Pulling a small ball knob must free one end of a hinged plate for washing; letting go must lock it again. Design the sprung pin between them.

Distances run outward from the plate's outer face:

- Plate: 2.5 mm thick, with a 6.2 mm hole.
- Guide: 8.1 mm bore from 4 to 34, then an end wall with a 5.1 mm bore up to 40.
- Spring: 7.6 mm outside, 6 mm inside, from 11 to 34. It presses the pin inward and must never be squeezed below 15 mm.
- Knob: M5, 10 mm deep, resting against the guide's end at 40.

To come off, the plate first moves 3.3 mm outward. If a drive stalls, the pin may see 340 N sideways at the plate. Meat juice and washing water get in. 150 a year.

A stepped pin can guide, locate and limit itself, so I turn it in one piece from stainless 304.

The nose is 6 mm in diameter through the plate's hole, with a taper to 4 mm that finds the hole again. Behind it an 8 mm diameter runs in the guide and ends at 11, where the spring pushes. At the guide's mouth, 340 N with a lever of 5.25 mm gives 340 x 5.25 / 50 = 36 MPa. The pin's tail leans on the guide's end at 40, so 29/36 of that moment reaches the 5.7 mm neck at 11: 340 x 5.25 x 29/36 / 18.2 = 79 MPa. That is the worst spot, and 304 yields at about 200 MPa.

Inside the spring the pin is 5.7 mm up to 26, then 5 mm. That small step can't pass the 5.1 mm bore, so it stops the pull after 8 mm, with the spring at 15 mm. The nose has then withdrawn to 4.2 mm, which clears the plate's 3.3 mm move.

The 5 mm end reaches 8 mm into the knob, which takes the M5 thread.

The model, in OpenSCAD:

```openscad
// Release pin, drawn along x, which points outward. The plate's outer face is at x = FOLLOWER_X1.

$fn = 96;

RELEASE_PULL = 8;
FOLLOWER_X1 = 123;

RELEASE_END = 163;
SPRING_SEAT = 134;
SPRING_LENGTH = 23;
SPRING_END = SPRING_SEAT + SPRING_LENGTH;
PIN_SHOULDER = FOLLOWER_X1 + 0.2;
RELEASE_PIN = [
    [0, PIN_SHOULDER - 4], [4, PIN_SHOULDER - 4], [6, PIN_SHOULDER - 2.6], [6, PIN_SHOULDER],
    [8, PIN_SHOULDER], [8, SPRING_SEAT], [5.7, SPRING_SEAT],
    [5.7, SPRING_END - RELEASE_PULL],
    [5, SPRING_END - RELEASE_PULL], [5, RELEASE_END + 7.5], [4, RELEASE_END + 8], [0, RELEASE_END + 8]
];

// A solid of revolution about x through the corners [diameter, level].
module turned(profile) {
    rotate([0, 90, 0])
        rotate_extrude()
            polygon([for (p = profile) [p[0] / 2, p[1]]]);
}

turned(RELEASE_PIN);
```
